A micro servo's wiring bay needs a lid from below. The lid also houses the tail of an upright motor and lets the lead out. Millimetres: x from the motor end, y from the middle, depths below the seam.

- Case above: 16.6 x 8.5, corners R0.8. Its bay is R3.62 about (12.2, 0), with straight sides to x 6.33; the circuit board lies in it, 0.7 above the seam
- Motor at (3, -1.25): 5.0 across, tail 4.3 deep, solder tags to 4.8; two 0.35 wires come down to them from the board
- Car's tray: floor 3.7 deep, with a well 6.2 square about the motor's axis, 6.2 deep
- Rubber grommet in the back wall at x 10.1: neck 3.4 wide, squeezed to 2.1 high under the seam
- M1 screws from below at (1.15, 3.1) and (15.45, ±3.1), heads 1.6 x 0.45, not to stand proud
- Light, and 3,000 a year

The tray is shallow except at its well, so the cover is a shallow lid with a 6 x 6 mm foot for the motor's tail. I mill it from 6061-T6 in two holdings, seam side first and then the foot, which avoids a mould for 3,000 pieces.

The foot's room is 5.2 mm square inside 0.4 mm walls, 0.1 mm clear of the can. A round can leaves space in a square corner: 0.85 mm in the rear one, enough for the 0.35 mm wires. A wider room and a funnel above it lead them in.

A lip rises 0.58 mm into the case's bay with 0.04 mm of play. It locates the cover and stops 0.12 mm under the board, so it backs the board without pressing on it.

The notch is open at the seam, so the grommet drops in and the case above squeezes it. Screw heads sit in 1.7 mm counterbores 0.6 mm deep, 0.15 mm below the surface.

The model, in CadQuery:

```python
"""Bottom cover. z runs up from the foot's underside; the seam lies at z 5.6."""

import cadquery as cq

LENGTH, WIDTH, CORNER_R, FOOT = 16.6, 8.5, 0.8, 6
FRONT, BACK = -WIDTH / 2, WIDTH / 2
Z_BASE = 2.4
Z_LOW_SEAM = 5.6
BASE_CHAMFER = 0.25
BLEND_R = 0.3
BLEND_SINK = 0.01
EDGE_BREAK = 0.1
OUTPUT = (12.2, 0)
MOTOR = (FOOT / 2, FRONT + FOOT / 2)
BOARD_R, BOARD_REACH, BOARD_CORNER_R, BOARD_PLAY, LEDGE, LIP_PLAY = 3.5, 5.75, 1.15, 0.12, 0.35, 0.04
BAY_R, BAY_REACH, BAY_CORNER_R = BOARD_R + BOARD_PLAY, BOARD_REACH + BOARD_PLAY, BOARD_CORNER_R + BOARD_PLAY
Z_BOARD = 6.3
Z_FLOOR = 3
Z_FOOT_FLOOR = 0.5
FOOT_ROOM = 5.2
Z_LIP = Z_BOARD - BOARD_PLAY
LEAD_X = 10.1
WIRE_CORNER, WIRE_ROOM_D, FUNNEL = tuple(v + FOOT_ROOM / 2 - CORNER_R for v in MOTOR), 4.2, 0.4
NOTCH_W = 3.4
NOTCH_H = 2.1
SCREW_PASS_D = 1.1
SCREW_INSET = 1.15
HEAD_SEAT_D = 1.7
CORNER_SCREWS = [(SCREW_INSET, BACK - SCREW_INSET), (LENGTH - SCREW_INSET, BACK - SCREW_INSET), (LENGTH - SCREW_INSET, FRONT + SCREW_INSET)]


def from_below(z):
    """A plane at z for holes that go upward; its y runs against the product's."""
    return cq.Plane(origin=(0, 0, z), xDir=(1, 0, 0), normal=(0, 0, -1))


def flipped(points):
    return [(x, -y) for x, y in points]


def rounded_block(center, length, width, radius, z, height):
    return (
        cq.Workplane("XY", origin=(*center, z))
        .rect(length, width)
        .extrude(height)
        .edges("|Z")
        .fillet(radius)
    )


def bay(inset, z):
    """The board's bay from z up to the lip's top; it is square toward the motor."""
    radius, reach, corner = BAY_R - inset, BAY_REACH - inset, BAY_CORNER_R - inset
    return (
        cq.Workplane("XY", origin=(*OUTPUT, z))
        .moveTo(0, -radius)
        .threePointArc((radius, 0), (0, radius))
        .lineTo(-reach + corner, radius)
        .tangentArcPoint((-corner, -corner))
        .lineTo(-reach, -radius + corner)
        .tangentArcPoint((corner, -corner))
        .close()
        .extrude(Z_LIP - z)
    )


def wire_way(front, z):
    """The opening from the motor's pocket into the bay, which the motor wires cross."""
    end, back = OUTPUT[0] - BOARD_REACH + BAY_CORNER_R - BOARD_PLAY, MOTOR[1] + FOOT_ROOM / 2
    end = OUTPUT[0] - BAY_REACH + BAY_CORNER_R
    return cq.Workplane("XY", origin=(MOTOR[0], front, z)).box(
        end - MOTOR[0], back - front, Z_LIP - z, centered=False
    )


# The underside's chamfer runs on down through the blend at the foot's root
cover = (
    rounded_block((LENGTH / 2, 0), LENGTH, WIDTH, CORNER_R, Z_BASE - BLEND_R, Z_LOW_SEAM - Z_BASE + BLEND_R)
    .faces("<Z").edges().chamfer(BASE_CHAMFER + BLEND_R)
    .faces(">Z").edges().chamfer(EDGE_BREAK)
)

# The air round the foot leaves a blend that runs into the foot's wall
step = rounded_block(
    MOTOR, FOOT - 2 * BLEND_SINK, FOOT - 2 * BLEND_SINK, CORNER_R - BLEND_SINK, Z_BASE, -2 * BLEND_R
)
air = (
    cq.Workplane("XY", origin=(0, 0, Z_BASE))
    .rect(4 * LENGTH, 4 * WIDTH)
    .extrude(-2 * BLEND_R)
    .cut(step)
    .faces(">Z")
    .edges(cq.selectors.BoxSelector((-LENGTH, -WIDTH, 0), (LENGTH, WIDTH, Z_FLOOR)))
    .fillet(BLEND_R)
)
foot = rounded_block(MOTOR, FOOT, FOOT, CORNER_R, 0, Z_FLOOR).faces("<Z").edges().chamfer(BASE_CHAMFER)
cover = cover.cut(air).union(foot)

# The lip locates the cover in the bay and backs the board, which hangs in the case above
cover = cover.union(bay(LIP_PLAY, Z_LOW_SEAM).faces(">Z").edges().chamfer(EDGE_BREAK))

# Room for the board's parts, the motor's tail and the wires
cover = (
    cover.cut(bay(LEDGE, Z_FLOOR))
    .cut(rounded_block(MOTOR, FOOT_ROOM, FOOT_ROOM, CORNER_R, Z_FOOT_FLOOR, Z_LIP - Z_FOOT_FLOOR))
    .cut(wire_way(LEDGE - BAY_R, Z_FLOOR))
    .cut(wire_way(FRONT, Z_LOW_SEAM))
)

# Both motor wires lie in the rear corner of the foot, 0.85 deep; a wide room and a funnel lead them in
wire_room = cq.Workplane("XY", origin=(*WIRE_CORNER, Z_FLOOR)).circle(WIRE_ROOM_D / 2).extrude(Z_LIP - Z_FLOOR)
funnel = cq.Solid.makeCone(
    CORNER_R - EDGE_BREAK,
    CORNER_R + FUNNEL,
    FUNNEL + EDGE_BREAK,
    pnt=cq.Vector(*WIRE_CORNER, Z_FLOOR - FUNNEL - EDGE_BREAK),
)
cover = cover.cut(wire_room).cut(cq.Workplane(obj=funnel))

# Notch for the grommet, and seats for the screw heads
notch = cq.Workplane("XY", origin=(LEAD_X, BACK, Z_LOW_SEAM - NOTCH_H)).box(
    NOTCH_W, WIDTH / 2, WIDTH, centered=(True, True, False)
)
cover = (
    cover.cut(notch)
    .copyWorkplane(cq.Workplane(from_below(Z_BASE)))
    .pushPoints(flipped(CORNER_SCREWS))
    .cboreHole(SCREW_PASS_D, HEAD_SEAT_D, Z_FLOOR - Z_BASE)
)

result = cover
```
